Chains link eleven conveyor rollers along one side of a vehicle. A fixed guard covers them up to the roller axes; this part covers them from there up, and lifts off with the steel guide plate above.

Datum: the middle roller's axis on the vehicle's centreline; y runs outward.

- Rollers: 50 mm in diameter, at x = 0, ±88.9, ±177.8, ±266.7, ±355.6 and ±457.2 mm.
- The lower guard's 2 mm wall runs at y = 289 to 291 as far as x = ±400, steps out at 45° to y = 312 to 314, and runs on to x = ±495, where it turns outward.
- The guide plate's underside is 71 mm up. Its 2 mm guiding face hangs down to 37 mm, at y = 287 to 289. From x = ±405 its sides slope outward, to y = 322 at x = ±495, and beyond x = ±460 they cross the lower guard's line.
- A 12 × 10 mm reflector sticks to each end, centred at x = ±484.5, 31 mm up.
- Fingers must not reach the chains.

Indoors; 100 a year.

To close the gap, the skirt has to follow the lower guard's line, so it is one strip of 2 mm DC01 with six bends. It is welded under the guide plate and comes away with it, which bares the chains for service.

Eleven notches, open downward, fit over the rollers with a 1.5 mm gap: a 26.5 mm radius round a 25 mm one. Because they are open, the skirt lifts straight up with every roller in place. Its lower edge stops 0.5 mm above the axes, so it never lands on the guard below and holds the guide plate off its seat.

Most of it is 70.5 mm high. Beyond x = ±460 the top is cut down to 36.5 mm above the axes, which passes under the guide's sloping sides and still leaves a flat place for the reflectors. The notches are lasered in the flat, before folding.

The model, in build123d:

```python
"""Chain skirt. The upper comb, which hangs from the left guide. With the lower one it leaves 1.5 round each roller.
The origin is on the floor, 405 below the middle roller's axis; y runs outward."""

from build123d import *

HEIGHT = 480
DOCK_Z = 430
EDGE_BREAK = 0.3  # brushed by hand onto the cut edges that a hand meets, on pieces too large to tumble
BODY_X = 495
BODY_Y = 385
SKIN = 2
WELL_D = 66
WEB_Y = 340
GUIDE_T = 4
WEB_TOP = HEIGHT - GUIDE_T
GUIDE_Y = 287
SKIRT_Z = 442
COMB_Y, COMB_JOG_X, COMB_STEP_X, COMB_SPLIT = GUIDE_Y + SKIN, 400, 460, 0.5  # the chain guard's two combs
PITCH = 12.7
ROLLER_D = 50
CHAIN_END = 290
ROLLER_Z = DOCK_Z - ROLLER_D / 2
ROLLER_X = [PITCH * (7 * k + (k == 5) - (k == -5)) for k in range(-5, 6)]
SLEEVE_L = 23
GUARD_GAP = 1.5
GUARD_RETURN = 12
BOTH = (-1, 1)
CUT = Mode.SUBTRACT


def ears(centre, reach, along_x=False):
    return [(centre[0] + s * reach * along_x, centre[1] + s * reach * (not along_x)) for s in BOTH]


def bent_section(midline, thickness, radius):
    """The section of a strip bent along midline, with that radius inside each bend."""
    points = [Vector(*p) for p in midline]
    ways = [(b - a).normalized() for a, b in zip(points, points[1:])]
    normals = [Vector(-w.Y, w.X) for w in ways]
    mitres = [normals[0], *((a + b) / (1 + a.dot(b)) for a, b in zip(normals, normals[1:])), normals[-1]]
    left, right = ([p + m * side * thickness / 2 for p, m in zip(points, mitres)] for side in (1, -1))
    with BuildSketch() as section:
        Polygon(*right, *reversed(left), align=None)
        for k in range(1, len(points) - 1):
            inner, outer = (left, right) if ways[k - 1].cross(ways[k]).Z > 0 else (right, left)
            fillet(section.vertices().sort_by_distance(inner[k])[0], radius)
            fillet(section.vertices().sort_by_distance(outer[k])[0], radius + thickness)
    return section.sketch


def both_halves(right):
    return [(-x, y) for x, y in reversed(right)] + right


def cut_edges(faces):
    """The outline and windows of these faces of a sheet, without the lines between them and the holes that fittings fill."""
    edges = [edge for face in faces for edge in face.edges()]
    return ShapeList(edge for edge in edges if edges.count(edge) == 1 and not (edge.is_closed and edge.radius < WELL_D / 2 - SKIN))


def bent_sides(sheet):
    """The inside and outside of a bent piece: the faces with no edge that runs through the sheet."""
    return sheet.faces().filter_by(lambda face: all(abs(edge.length - SKIN) > 0.001 for edge in face.edges()))


NOTCH_R = ROLLER_D / 2 + GUARD_GAP


def roller_notches(places, open_to):
    """Notches that hug half of each roller, and are open upward (1) or downward (-1)."""
    with BuildSketch(Plane.XZ) as notches:
        with Locations(*[(x, ROLLER_Z + open_to * ROLLER_D) for x in places]):
            SlotCenterToCenter(2 * ROLLER_D, 2 * NOTCH_R, rotation=90)
    return notches.sketch


def comb_plan():
    """The line of both combs: behind the guide plate's hanging face, and stepped back at the end rollers, which reach further out."""
    front, back, end = COMB_Y + SKIN / 2, CHAIN_END + SLEEVE_L, BODY_X - SKIN / 2
    return bent_section(both_halves([(COMB_JOG_X, front), (COMB_JOG_X + back - front, back), (end, back), (end, back + GUARD_RETURN)]), SKIN, SKIN)


brushed = True

with BuildPart() as skirt:
    extrude(Plane.XY.offset(WEB_TOP) * comb_plan(), ROLLER_Z + COMB_SPLIT - WEB_TOP)
    with BuildSketch(Plane.XY.offset(SKIRT_Z - COMB_SPLIT)):  # the ends pass under the lead-ins
        with Locations(*ears((0, WEB_Y), BODY_X, True)):
            Rectangle(2 * (BODY_X - COMB_STEP_X), BODY_Y)
    extrude(amount=ROLLER_D, mode=CUT)
    extrude(roller_notches(ROLLER_X, -1), -BODY_Y, mode=CUT)
    if brushed:
        chamfer(cut_edges(bent_sides(skirt)), EDGE_BREAK)

result = skirt.part
```
